Two feet lift a 100 kg electrical cabinet off a robot carriage, so that heavy cables can run underneath. Left and right should be the same part; that makes 300 a year. Datum: the cabinet floor's underside at its front left corner; x inward, y back.
- Cabinet floor: 400 deep, welded on top. The side wall stands on it at x 0 to 2.
- Carriage deck: 60 below, with M8 threads at x 28, y 60 and 340.
- The M8 cap screws, heads 13 across, are dropped in and tightened from above, through 15 mm holes in the cabinet floor.
- Five cables of up to 18 mm pass out sideways between y 95 and 350. Each has a slit rubber bush for a 35 mm hole, 43 across its flange and reaching 13 inward.
- The carriage speeds up and brakes at 1 m/s².

A channel lying on its side does all of it: the upper flange is welded to the cabinet, the lower one is screwed to the deck, and the web carries the weight and the cable holes. The web is at x 0 to 3, right under the cabinet's side wall, so the load goes almost straight down and hardly bends the flanges.

It is folded from 3 mm S235, 50 wide, 60 high and 400 long, with two bends. Five 35 mm holes at a pitch of 48 mm leave 5 mm between the bushes' flanges and 13 mm of web between the holes.

Each screw has a 9 mm hole in the lower flange and a 15 mm hole above it, which the head and the key pass. The open side faces inward. Turned half round, the same skid fits the other side, where its cable holes stay empty.

CAD program (CadQuery, mm):

```python
"""Cabinet skid."""

import cadquery as cq

CAB_D = 400
CAB_LEG = 60
CAB_SKID = 50

KEY_HOLE = 15
SKID_T, SKID_WAY, SKID_WAYS = 3, 35, [(128 + 48 * k, -CAB_LEG / 2) for k in range(5)]
FOOT_HOLES = [(CAB_SKID / 2 + 3, 60), (CAB_SKID / 2 + 3, CAB_D - 60)]

inside = (
    cq.Workplane("XY", origin=(SKID_T, 0, SKID_T - CAB_LEG))
    .box(CAB_SKID - SKID_T, CAB_D, CAB_LEG - 2 * SKID_T, centered=False)
    .edges("|Y and <X")
    .fillet(SKID_T)
)

skid = (
    cq.Workplane("XY", origin=(0, 0, -CAB_LEG))
    .box(CAB_SKID, CAB_D, CAB_LEG, centered=False)
    .edges("|Y and <X")
    .fillet(2 * SKID_T)
    .cut(inside)
)

skid = (
    skid.copyWorkplane(cq.Workplane("XY", origin=(0, 0, SKID_T - CAB_LEG)))
    .pushPoints(FOOT_HOLES)
    .circle(9 / 2)
    .cutBlind(-SKID_T)
    .copyWorkplane(cq.Workplane("XY"))
    .pushPoints(FOOT_HOLES)
    .circle(KEY_HOLE / 2)
    .cutBlind(-SKID_T)
    .copyWorkplane(cq.Workplane("YZ"))
    .pushPoints(SKID_WAYS)
    .circle(SKID_WAY / 2)
    .cutBlind(SKID_T)
)

result = skid
```
